The large gear of a quadcopter's rotor drive sits at the lower end of the rotor shaft, turns it, and passes the rotor's lift into the bearing above. Depths count down from that bearing's face.
- Pinion: nylon, 12 teeth, module 0.3, 20°, profile shift +0.3, teeth thinned by 0.03 mm, 4.38 mm across the tips and 2.94 mm across the roots, from 1.3 to 4.8 mm; centre distance 12.45 mm, up to 0.13 mm less.
- Shaft: hardened steel, 1.46 mm, knurled at its end, which must stop at 4.3 mm.
- Bearing: brass, flange 4 mm across. The gear must clear it by 0.25 mm, half of the rotor's end play.
- Load: 6.9 mN·m at 6,450 rpm, and 0.6 N upward.
- A screw with a 3.2 mm head lies above the gear, 7 mm off its axis, and must be reachable from below.
- Room: 22.4 mm across; 6.1 mm deep at the middle, 4.8 mm at the edge.
- 240,000 a year, lightly greased.

With the pinion and centre distance given, the wheel has 2 × 12.45 / 0.3 − 12 = 71 teeth. A shift of −0.3 balances the pinion's +0.3. The teeth carry 6.9 / 10.65 = 0.65 N, so moulded acetal is ample, and it slides well on both nylon and brass.

The teeth are 2.5 mm wide and thinned by 0.07 mm, which with the pinion's 0.03 mm just covers the 2 × 0.13 × tan 20° = 0.095 mm of backlash that the shortest centre distance uses up. Behind them the disc is dished on both sides to a 0.9 mm web, since a thick disc would shrink unevenly and add mass.

With a tip circle of 21.72 mm and a root circle of 20.28 mm, which the shift alone gives, the teeth would bottom at the shortest centre distance: tips and roots would clear by 12.45 − 10.86 − 1.47 = 0.12 mm, 0.01 mm less than the 0.13 mm that may be lost. Both circles therefore lie 0.04 mm lower on the radius, at 21.64 and 20.20 mm. The wheel's tips now clear the pinion's roots by 12.45 − 10.82 − 1.47 = 0.16 mm, and the pinion's tips clear the wheel's roots by 12.45 − 2.19 − 10.10 = 0.16 mm, which leaves 0.03 mm at the shortest distance.

The hub rises to 0.25 mm under the bearing and takes the lift there. Its bore is blind, 1.40 mm across, with a 1 mm floor. The shaft is pressed in until it meets that floor, so the end play needs no gauge.

Four 3.7 mm holes, 7 mm from the axis, let a screwdriver through to the screw above.

The part in FreeCAD (millimetres):

```python
"""Main gear. z = 0 is the lower face of the teeth, 4.3 mm under the bearing's face, and z points up; GEAR_Z, SHAFT_Z and TOWER_BOTTOM are heights in the quadcopter.
Pressed on until the shaft meets the floor of its bore: the shaft's length sets the end play."""

from math import acos, cos, pi, radians, sin, tan
import FreeCAD as App
import Part
from FreeCAD import Vector

WALL = 1.0
DRAFT = 1.0
PILOT = 1.35
HEAD_BORE = 3.7
CARRIER_SCREW_X = 7
MODULE = 0.3
GEAR_TEETH = 71
SHIFT = 0.3
GEAR_THINNING = 0.07
GEAR_SINK = 0.04  # off the radius of tips and roots: their clearance outlasts 0.13 off the centre distance
GEAR_Z = 12.2
GEAR_H = 2.5
SHAFT_D = 1.46
SHAFT_Z = 12.2
GRIP = 0.06
FLANGE_T = 0.5
TOWER_BOTTOM = 17
END_PLAY = 0.5


def lean(height, draft=DRAFT):
    return abs(height) * tan(radians(draft))


def turned(profile):
    """A solid of revolution about z from (radius, z) points."""
    points = [Vector(r, 0, z) for r, z in profile]
    face = Part.Face(Part.makePolygon(points + points[:1]))
    return face.revolve(Vector(0, 0, 0), Vector(0, 0, 1), 360)


def peg(d, z0, z1, draft=DRAFT):
    """A boss or a core pin, d across at z0, that narrows toward z1."""
    return turned([(0, z0), (d / 2, z0), (d / 2 - lean(z1 - z0, draft), z1), (0, z1)])


def pilot(z0, z1, d=PILOT, draft=0.6):
    """The hole for a thread-forming screw, or without draft for a pressed shaft, with its lead-in at z0."""
    way, taper = 1 if z1 > z0 else -1, lean(z1 - z0, draft) / 2
    return turned([(0, z0), (d / 2 + 0.25, z0), (d / 2 + taper, z0 + way * 0.25), (d / 2 - taper, z1), (0, z1)])


def spline(points):
    curve = Part.BSplineCurve()
    curve.interpolate(points)
    return curve.toShape()


def line(start, end):
    return Part.LineSegment(start, end).toShape()


def spur(teeth, shift, thinning, sink):
    """The face of a 20 degree involute wheel, a tooth on +x, its tips and roots lower by sink."""
    pitch, pressure = MODULE * teeth / 2, radians(20)
    base, tip, root = pitch * cos(pressure), pitch + MODULE * (1 + shift) - sink, pitch - MODULE * (1.4 - shift) - sink
    involute = lambda a: tan(a) - a
    thick = (MODULE * (pi / 2 + 2 * shift * tan(pressure)) - thinning) / (2 * pitch)
    half = lambda r: thick + involute(pressure) - involute(acos(min(base / r, 1)))
    point = lambda r, a: Vector(r * cos(a), r * sin(a), 0)
    radii, edges = [root + (tip - root) * k / 4 for k in range(5)], []
    for k in range(teeth):
        a = 2 * pi * k / teeth
        rise, fall = [point(r, a - half(r)) for r in radii], [point(r, a + half(r)) for r in radii[::-1]]
        edges += [spline(rise), line(rise[-1], fall[0]), spline(fall), line(fall[-1], point(root, a + 2 * pi / teeth - half(root)))]
    return Part.Face(Part.Wire(edges))


GEAR_HUB_TOP, GEAR_HUB_END = TOWER_BOTTOM - FLANGE_T - END_PLAY / 2 - GEAR_Z, SHAFT_Z - WALL - GEAR_Z

rim, web = MODULE * GEAR_TEETH / 2 - 1.4, 0.9
gear = spur(GEAR_TEETH, -SHIFT, GEAR_THINNING, GEAR_SINK).extrude(Vector(0, 0, GEAR_H))
gear = gear.cut(peg(2 * rim, GEAR_H, (GEAR_H + web) / 2, draft=3))
gear = gear.cut(peg(2 * rim, 0, (GEAR_H - web) / 2, draft=3))
hub = turned([(0, GEAR_HUB_END), (1.85, GEAR_HUB_END), (1.9, GEAR_H / 2), (1.8, GEAR_HUB_TOP), (0, GEAR_HUB_TOP)])
gear = gear.fuse(hub).removeSplitter()
gear = gear.cut(pilot(GEAR_HUB_TOP, SHAFT_Z - GEAR_Z, d=SHAFT_D - GRIP, draft=0))
for x, y in [(1, 0), (0, 1), (-1, 0), (0, -1)]:  # a driver reaches the screw above the gear through these
    gear = gear.cut(Part.makeCylinder(HEAD_BORE / 2, GEAR_H, Vector(x * CARRIER_SCREW_X, y * CARRIER_SCREW_X, 0)))

result = gear
Part.show(result)
```
